Three upright walls join the base and lid of a small control box on a toy digger, and they are also its front feet. Take the table and the base's front edge as datum. The base is 2.5 mm thick with its underside 5 mm up, and has a notch 6 mm deep and 2.75 mm wide in its front edge for each wall. The lid is 2.5 mm thick and its underside is 28 mm above the base's top; its slot, 10 mm long and 2.75 mm wide, is centred 15 mm back. A cross plate, 2.5 mm thick, has its front face 27 mm back and a slot, 10 mm high and 2.75 mm wide, centred 14 mm above the base's top. A thumb pushing on a control loads the lid backwards with 16 N, which tries to lift the walls' front. 60,000 a year.

The load tips the box backwards: 16 N about 29 mm above the base is 0.46 N m, shared between the walls and the cross plate. Glue on an edge alone would peel, so each wall hooks under the base. Its toe is 13 mm long, of which 7 mm reach beneath the sheet behind the notch, and it holds the front down.

I cut the wall from 2.5 mm plywood by laser, since hook, foot and tabs all lie in one outline. The hook's slot is 2.75 mm high for a sheet that varies by 0.2 mm, with a 0.5 mm chamfer at its mouth. The toe stands on the table, and its lower corners are rounded to 2.5 mm.

Above the base the wall is a plain 27 × 28 mm rectangle. One 10 mm tab goes up through the lid and another back through the cross plate. Both project 2.5 mm and finish flush.

The model, in CadQuery:

```python
"""Box wall, lying flat: x runs back from the base's front edge, y up from the table."""

import cadquery as cq

PLY = 2.5  # basswood model plywood, within 0.2
PLAY = 0.25  # of the sheet's thickness in a slot
SLOT = PLY + PLAY
LEAD = 0.5  # lead-in at the corners of tabs and hooks
TAB = 10
BASE_CORNER = 2.5
FOOT_H = 5
DECK = FOOT_H + PLY
BOX_H = 28
WALL_D = 27
WALL_TAB_Y = 15
WALL_NOTCH, TOE_L = 6, 13  # each wall hooks under the base and is its front foot
CONTROL_Z = DECK + BOX_H / 2

notch = cq.Workplane(origin=(WALL_NOTCH, DECK - SLOT, 0)).box(
    TOE_L, SLOT, PLY, centered=False
)
top_tab = (
    cq.Workplane(origin=(WALL_TAB_Y, DECK + BOX_H, 0))
    .box(TAB, 2 * PLY, PLY, centered=(True, True, False))
    .edges("|Z")
    .fillet(LEAD)
)
back_tab = (
    cq.Workplane(origin=(WALL_D, CONTROL_Z, 0))
    .box(2 * PLY, TAB, PLY, centered=(True, True, False))
    .edges("|Z")
    .fillet(LEAD)
)  # through the cross plate

wall = (
    cq.Workplane()
    .box(TOE_L, DECK, PLY, centered=False)
    .edges("|Z and <Y")
    .fillet(BASE_CORNER)
    .cut(notch)
    .edges("|Z and >X")
    .edges(">Y")
    .chamfer(LEAD)
    .union(cq.Workplane(origin=(0, DECK, 0)).box(WALL_D, BOX_H, PLY, centered=False))
    .union(top_tab)
    .union(back_tab)
)

result = wall
```
